This is the body of an 11 kg towed river survey board, 200 a year. Measure from the instrument well's axis: x to starboard, y to the bow, z up from the sensor's face, with the waterline near z 74. It takes a 142 mm sleeve with a 170 by 4 mm bottom flange, and a 116 by 196 mm battery box centred at y 263, with 22 mm straps passing under it at y 249 and 312. Anchor blocks sit under level seats: 94 by 54 by 52 mm at (±152, 606), (±190, 36) and (±217, 210); 66 by 32 by 40 mm at (±72, 195), (±72, 341) and (0, -128). Flanges at their feet stand out 9 mm on the large blocks and 4 mm on the small. Their lengths lie along x, but along y at (0, -128) and 30° inboard of straight ahead at (±190, 36). A 14 mm anchor rises from each block's middle through 15 mm of foam to its seat; the blocks at (±190, 36) have two instead, 30 mm either way from the middle along their length. Fin pivots at (±271, -455, 145), splayed 4°, turn in blocks of 99 by 45 by 67 mm, each with a 35 mm tube running 300 mm forward and 8.5° downward. Behind each block, washers and springs up to 30 mm across reach 70 mm in from the flank. The tether pulls 200 N at the foremost seats, and each fin adds 29 N m. It must float when swamped, shed water and fit 1450 by 750 mm.

A hull that must float when swamped is best solid. About 45 litres of closed-cell foam at 60 g/l weighs 2.7 kg and carries four times the board's mass.

It is moulded between two halves that part on the widest line, with 2.5° of draft on the sides. Side cores form the pivot pockets. The tubes' holes are drilled afterwards.

The stern is notched, which leaves a prong on each side to carry a pivot. The hull comes out 1295 by 628 mm. The battery box and well share a flat recess, 222 by 550 mm, with 54 to 60 mm of foam under it and two drains through the bottom.

The anchor pockets open downward and step out for the blocks' flanges, so an upward pull presses on foam and doesn't hang on glue. Bottom curves of 1200 mm radius at the bow and 1000 at the stern lift both ends clear of the water.

The model, in FreeCAD:

```python
"""Hull."""

import math
import FreeCAD as App
import Part
from FreeCAD import Vector

RAIL = [
    (267, -520, 112, 150, 180, 14, 195),
    (272, -451, 108, 145, 173, 16, 187),
    (283, -300, 78, 115, 148, 34, 171),
    (294, -150, 66, 95, 121, 45, 150),
    (304, 0, 66, 88, 108, 50, 137),
    (312, 180, 66, 88, 106, 50, 135),
    (314, 360, 70, 90, 110, 50, 140),
    (305, 520, 94, 110, 127, 46, 156),
    (272, 650, 128, 141, 155, 40, 181),
    (205, 740, 160, 170, 181, 32, 201),
    (110, 783, 180, 189, 198, 22, 213),
    (0, 796, 186, 194, 203, 18, 217),
]
SIDE_DRAFT = 2.5
BILGE = 32  # run and drop of the bevel under the chine
DECK = [
    (-540, 195, 224, 116),
    (-451, 187, 222, 118),
    (-300, 171, 212, 121),
    (-150, 150, 198, 127),
    (0, 137, 188, 126),
    (180, 135, 186, 126),
    (360, 140, 188, 132),
    (520, 157, 190, 159),
    (650, 184, 190, 190),
    (830, 222, 190, 227),
]
FLUTES = [(350, 132, 19), (440, 143, 24), (520, 159, 24), (650, 189, 21), (740, 209, 17), (820, 225, 14)]
FLUTE_X, FLUTE_W = 59, 112
NOTCH = [(0, -302), (110, -328), (177, -372), (203, -428)]  # the transom, from the centre line to a prong
NOTCH_DRAFT = 1.5
BOTTOM_Z, BOW_ROCKER_Y, BOW_ROCKER_R, STERN_ROCKER_R = 50, 270, 1200, 1000
NOSE_Y, NOSE_Z, NOSE_R = -455, 145, 44  # the round end of a prong
FLOOR_Z, RECESS_W, RECESS_L, RECESS_Y, RECESS_R, RECESS_DRAFT = 110, 222, 550, 110, 35, 30
SCUPPER_X, SCUPPER_Y, SCUPPER_L, SCUPPER_W = 44, -128, 36, 18
TOW_EYE = (152, 606, 180)
HANDLE_ENDS = [(205, 10, 137), (217, 210, 137)]
MID_EYE_OFF, MID_EYE_TURN = 60, 30  # from the handle's aft end, and how far inboard of straight ahead
ROSE_D = 36
ANCHOR_D = 14
DECK_BLOCK = dict(top=(94, 54, 5), high=52, flange=8)  # under eyes and handles; a mid eye shares one with its handle's aft end
FLOOR_BLOCK = dict(top=(66, 32, 4), high=40, flange=3)  # under the recess's floor
BLOCK_COVER = 15
BLOCK_PLATE = 2.5
BLOCK_FILLET = 0.8
BLOCK_DRAFT = 1.5
CORE_DRAFT = 0.6
PIVOT = (271, -455, 145)
FIN_SPLAY = 4
FIN_DROOP = 4.5
BEARING_W, BEARING_REACH, BEARING_OUT, BEARING_IN, BEARING_GRIP, SPRING_HOLE = 45, 54, 4, 63, 0.3, 33  # the block's height, its length between centres, its two faces, and its press in the foam at the mouth
DISCS = 3
DISC_FITTED = 1.2
FRICTION_T = 3
PRONG_HOLE = 35
PRONG_FORE = 300
PRONG_Z = -36
PRONG_DROOP = 4
SLEEVE_D = 142
SLEEVE_FLANGE = 170
SLEEVE_FLANGE_T = 4
BOND = 0.1
MODULE_Y = 263
CASE_W = 116
TRAY_SCREWS = [(x, y) for x in (-72, 72) for y in (-68, 78)]
STRAP_W = 22
STRAP_YS = (-14, 49)
DISC_Z = BEARING_IN + FRICTION_T
AXLE_L = DISC_Z + DISCS * DISC_FITTED
ANCHOR_NECK = BLOCK_COVER + BLOCK_PLATE
SIDES = (1, -1)
X, Y, Z = Vector(1, 0, 0), Vector(0, 1, 0), Vector(0, 0, 1)


def tan(degrees):
    return math.tan(math.radians(degrees))


def polar(radius, degrees):
    return (radius * math.cos(math.radians(degrees)), radius * math.sin(math.radians(degrees)))


def shift(x, y, z):
    return App.Placement(Vector(x, y, z), App.Rotation())


def turn_about(axis, degrees):
    return App.Placement(Vector(0, 0, 0), App.Rotation(axis, degrees))


MID_EYE = tuple(Vector(*HANDLE_ENDS[0]) + Vector(*polar(MID_EYE_OFF, 90 + MID_EYE_TURN)))
ANCHORS = [Vector(s * x, y, z) for x, y, z in (TOW_EYE, MID_EYE, *HANDLE_ENDS) for s in SIDES] + [Vector(x, MODULE_Y + y, FLOOR_Z) for x, y in TRAY_SCREWS] + [Vector(0, SCUPPER_Y, FLOOR_Z)]
ANCHOR_TURNS = [0, 0] + 2 * [90 + s * MID_EYE_TURN for s in SIDES] + 6 * [0] + [90]
ANCHOR_PLACES = [App.Placement(at, App.Rotation(Z, turn)) for at, turn in zip(ANCHORS, ANCHOR_TURNS)]
DECK_BLOCKS = [place * shift(x, 0, -BLOCK_COVER) for places, x in ((ANCHOR_PLACES[:2], 0), (ANCHOR_PLACES[4:6], MID_EYE_OFF / 2), (ANCHOR_PLACES[6:8], 0)) for place in places]
FLOOR_BLOCKS = [place * shift(0, 0, -BLOCK_COVER) for place in ANCHOR_PLACES[8:]]
STERN_ROCKER = math.degrees(math.acos((STERN_ROCKER_R + BOTTOM_Z - NOSE_Z) / (STERN_ROCKER_R - NOSE_R)))
STERN_ROCKER_Y = NOSE_Y + polar(STERN_ROCKER_R - NOSE_R, STERN_ROCKER)[1]
BOW_ROCKER = 28


def spline(points, parameters):
    curve = Part.BSplineCurve()
    curve.interpolate(Points=points, Parameters=[float(p) for p in parameters])
    return curve.toShape()


def joined(arcs):
    """A closed wire of arcs, with straight lines from each to the next."""
    edges = []
    for arc, following in zip(arcs, arcs[1:] + arcs[:1]):
        edges += [arc, Part.makeLine(arc.Vertexes[1].Point, following.Vertexes[0].Point)]
    return Part.Wire(edges)


def rounded(w, length, r, at):
    """A level rectangle with round corners, centred on a point."""
    x, y = w / 2 - r, length / 2 - r
    corners = [(x, y, 0), (-x, y, 90), (-x, -y, 180), (x, -y, 270)]
    return joined([Part.makeCircle(r, at + Vector(cx, cy, 0), Z, a, a + 90) for cx, cy, a in corners])


def rail_ring(places):
    """A closed line round the hull; places gives its inset from the widest line and its height at each row of RAIL."""
    plan = [Vector(x, y, 0) for x, y, *_ in RAIL] + [Vector(-RAIL[-2][0], RAIL[-2][1], 0)]
    half = []
    for k, (inset, z) in enumerate(places):
        along = (plan[k + 1] - plan[max(k - 1, 0)]).normalize()
        half.append(plan[k] + Vector(-along.y, along.x, 0) * inset + Vector(0, 0, z))
    run = [0]
    for a, b in zip(plan, plan[1:-1]):
        run.append(run[-1] + (b - a).Length)
    points = half + [Vector(-p.x, p.y, p.z) for p in half[-2::-1]]
    curve = spline(points, run + [2 * run[-1] - s for s in run[-2::-1]])
    return Part.Wire([curve, Part.makeLine(points[-1], points[0])])


def rocker(x):
    """Points of the bottom's side view: stern end, middle and start of the stern arc; start, middle and end of the bow arc."""
    arcs = ((STERN_ROCKER_Y, STERN_ROCKER_R, (-STERN_ROCKER, -STERN_ROCKER / 2, 0)), (BOW_ROCKER_Y, BOW_ROCKER_R, (0, BOW_ROCKER / 2, BOW_ROCKER)))
    return [Vector(x, y, BOTTOM_Z + r) + Vector(0, *polar(r, a - 90)) for y, r, angles in arcs for a in angles]


def hull_blank():
    """Bottom, bilge, sides and deck chamfer, before the deck and the transom are cut."""
    lean = tan(SIDE_DRAFT)
    rows = [
        [(BILGE, 0), (BILGE, chine - BILGE), ((belt - chine) * lean, chine), (0, belt), ((shoulder - belt) * lean, shoulder), (1.8 * inset, shoulder + 1.8 * (edge - shoulder)), (1.8 * inset, 260)]
        for _, _, chine, belt, shoulder, inset, edge in RAIL
    ]
    body = Part.makeLoft([rail_ring(ring) for ring in zip(*rows)], True, True)
    x = -400
    keel = rocker(x)
    nose_top = Vector(x, NOSE_Y, NOSE_Z + NOSE_R)
    top = Part.makePolygon([keel[5], Vector(x, keel[5].y, 250), Vector(x, NOSE_Y + 50, 250), nose_top])
    side_view = Part.Wire([
        Part.Arc(*keel[:3]).toShape(),
        Part.makeLine(keel[2], keel[3]),
        Part.Arc(*keel[3:]).toShape(),
        *top.Edges,
        Part.Arc(nose_top, Vector(x, NOSE_Y - NOSE_R, NOSE_Z), keel[0]).toShape(),
    ])
    return body.common(Part.Face(side_view).extrude(Vector(800, 0, 0)))


def notch_outline(z, wider):
    half = [Vector(x + wider * x / NOTCH[-1][0], y + wider * (1 - (x / NOTCH[-1][0]) ** 2), z) for x, y in NOTCH]
    points = [Vector(-p.x, p.y, z) for p in half[:0:-1]] + half
    corners = [points[-1], Vector(points[-1].x, -600, z), Vector(points[0].x, -600, z), points[0]]
    return Part.Wire([spline(points, range(len(points))), *Part.makePolygon(corners).Edges])


def trough(curve, left, right):
    """A section that is open to the sky: a curve through three points, led out to a point on each side."""
    corners = [curve[-1], right, (right[0], right[1], 320), (left[0], left[1], 320), left, curve[0]]
    lines = Part.makePolygon([Vector(*p) for p in corners])
    return Part.Wire([spline([Vector(*p) for p in curve], [0, 1, 2]), *lines.Edges])


def hull_hollows():
    """What is taken from the blank from above: the room over the deck, the stern notch, the instrument recess and two flutes."""
    deck = Part.makeLoft([trough([(-x, y, rail), (0, y, middle), (x, y, rail)], (-400, y, rail), (400, y, rail)) for y, rail, x, middle in DECK], True, False, False, 8)
    notch = Part.makeLoft([notch_outline(z, (z - NOSE_Z) * tan(NOTCH_DRAFT)) for z in (40, 310)], True, True)
    flare = 50 * tan(RECESS_DRAFT)
    recess = Part.makeLoft([
        rounded(RECESS_W + 2 * more, RECESS_L + 2 * more, RECESS_R + more, Vector(0, RECESS_Y, z))
        for z, more in ((FLOOR_Z, 0), (FLOOR_Z + 50, flare))
    ], True, True)
    half = FLUTE_W / 2
    flutes = [
        Part.makeLoft([trough([(x - half, y, z + 3), (x, y, z - deep), (x + half, y, z + 3)], (x - half - 2, y, z + 20), (x + half + 2, y, z + 20)) for y, z, deep in FLUTES], True, False, False, 8)
        for x in (-FLUTE_X, FLUTE_X)
    ]
    return [deck, notch, recess, *flutes]


def drilled(d, depth):
    """A blind hole from z = 0 downward, with the drill's point."""
    tip = d / 2 * tan(31)
    hole = Part.makeCylinder(d / 2, depth + 1, Vector(0, 0, -depth))
    return hole.fuse(Part.makeCone(0, d / 2, tip, Vector(0, 0, -depth - tip)))


def pivot(side):
    """The frame of a fin: on the hull's flank, z outward, x along the stowed arm."""
    x, y, z = PIVOT
    axes = App.Rotation(Vector(side * tan(FIN_SPLAY), 1, 0), Vector(0, 0, side), Vector(side, -tan(FIN_SPLAY), 0), "ZXY")
    return App.Placement(Vector(side * x, y, z), axes) * turn_about(Z, -side * FIN_DROOP)


def bearing(side):
    """The frame of a pivot block: z outward, x along the prong's tube."""
    return pivot(side) * turn_about(Z, -side * PRONG_DROOP)


def prong(side):
    """Where the line of the prong's tube crosses the axle, z along it toward the bow."""
    return bearing(side) * shift(0, 0, PRONG_Z) * turn_about(Y, 90)


def nose(side):
    """A frame just aft of a prong's round end, on the line of its tube, z aft."""
    return prong(side) * shift(0, 0, -NOSE_R - 4) * turn_about(X, 180)


def deck_pads():
    """Level seats for the eyes and handles: the pads, and the room above them."""
    radii = [ROSE_D / 2 + 1] * 2 + [11] * 2 + [15] * 4
    seams = [90] * 2 + [0] * 2 + [-90] * 2 + [0] * 2  # toward the higher deck, which buries the cone's seam
    pads, rooms = [], []
    for at, r, seam in zip(ANCHORS, radii, seams):
        pad = Part.makeCone(r + 14, r + 2, 15, Vector(0, 0, -14))
        pads.append(pad.transformed(App.Placement(at, App.Rotation(Z, seam)).toMatrix()))
        rooms.append(Part.makeCone(r + 4, r + 19, 15, at))
    return pads, rooms


def scuppers():
    """Two drains from the recess through the bottom, drafted for the upper mould."""
    return [
        Part.makeLoft([
            rounded(SCUPPER_L + more, SCUPPER_W + more, 6, Vector(side * SCUPPER_X, SCUPPER_Y, z))
            for z, more in ((BOTTOM_Z - 5, -2), (FLOOR_Z + 5, 0.5))
        ], True, True)
        for side in SIDES
    ]


def block_rim(size):
    """How far a block's flange stands out from its top."""
    return round(size["high"] * tan(BLOCK_DRAFT)) + size["flange"]


def block_body(size, play=0, below=0):
    """The outside of a block, from its roof at z = 0 down to its flange."""
    high, rim = size["high"], block_rim(size) + play
    body = Part.makeLoft([
        around(*size["top"], play, 0),
        around(*size["top"], play + high * tan(BLOCK_DRAFT), -high),
    ], True, True)
    flange = Part.makeLoft([
        around(*size["top"], rim, BLOCK_PLATE - high),
        around(*size["top"], rim + (BLOCK_PLATE + below) * tan(CORE_DRAFT), -high - below),
    ], True, True)
    body = body.fuse(flange).removeSplitter()
    ledge = [f for f in body.Faces if len(f.Wires) == 2][0]
    foot = min(ledge.Wires, key=lambda wire: wire.Length)
    return body.makeFillet(BLOCK_FILLET, foot.Edges)


def anchor_holes():
    """The anchors' way from their blocks up to the deck, drafted for the lower mould."""
    return [Part.makeCone(ANCHOR_D / 2 + 0.25, ANCHOR_D / 2 + 0.02, ANCHOR_NECK + 2, at - Vector(0, 0, ANCHOR_NECK)) for at in ANCHORS]


def pivot_pockets(out=2 * BEARING_OUT):
    """The pockets that grip the pivot blocks, and the springs' holes behind them, drafted for the mould's side cores."""
    flare = 2 * tan(CORE_DRAFT)
    slots = []
    for z in (-BEARING_IN, out):
        r = (BEARING_W - BEARING_GRIP + z * flare) / 2
        slots.append(joined([
            Part.makeCircle(r, Vector(BEARING_REACH, 0, z), Z, -90, 90),
            Part.makeCircle(r, Vector(0, 0, z), Z, 90, 270),
        ]))
    deep = AXLE_L + 5
    spring_hole = Part.makeCone(SPRING_HOLE / 2, (SPRING_HOLE + deep * flare) / 2, deep, Vector(0, 0, -deep))
    pocket = Part.makeLoft(slots, True, True).fuse(spring_hole)
    return [pocket.transformed(bearing(side).toMatrix()) for side in SIDES]


def hull_cores():
    """The well and the blocks' pockets, drafted for the lower mould."""
    pockets = []
    for size, places in ((DECK_BLOCK, DECK_BLOCKS), (FLOOR_BLOCK, FLOOR_BLOCKS)):
        block = block_body(size, BOND, 30)
        pockets += [block.transformed(place.toMatrix()) for place in places]
    step = BOTTOM_Z + SLEEVE_FLANGE_T
    well = Part.makeCone(SLEEVE_D / 2 + 0.7, SLEEVE_D / 2 + 0.02, FLOOR_Z + 2 - step, Vector(0, 0, step))
    well = well.fuse(Part.makeCone(SLEEVE_FLANGE / 2 + 0.6, SLEEVE_FLANGE / 2 + 0.3, 8, Vector(0, 0, step - 8)))
    return [well, *pockets]


def strap_ways():
    """Channels in the recess's floor, for the battery box's straps."""
    return [Part.makeBox(CASE_W + 24, STRAP_W + 4, 5, Vector(-CASE_W / 2 - 12, MODULE_Y + y - STRAP_W / 2 - 2, FLOOR_Z - 2.5)) for y in STRAP_YS]


def around(w, length, r, more, z):
    return rounded(w + 2 * more, length + 2 * more, r + more, Vector(0, 0, z))


pads, rooms = deck_pads()
hull = hull_blank()
for hollow in hull_hollows():
    hull = hull.cut(hollow)
hull = hull.fuse(pads)
for cuts in (rooms[:4], rooms[4:], hull_cores(), anchor_holes(), scuppers() + strap_ways() + pivot_pockets()):
    hull = hull.cut(cuts)
prong_hole = drilled(PRONG_HOLE, NOSE_R + 4 + PRONG_FORE)
hull = hull.cut([prong_hole.transformed(nose(side).toMatrix()) for side in SIDES])

result = hull.removeSplitter()
Part.show(result)
```
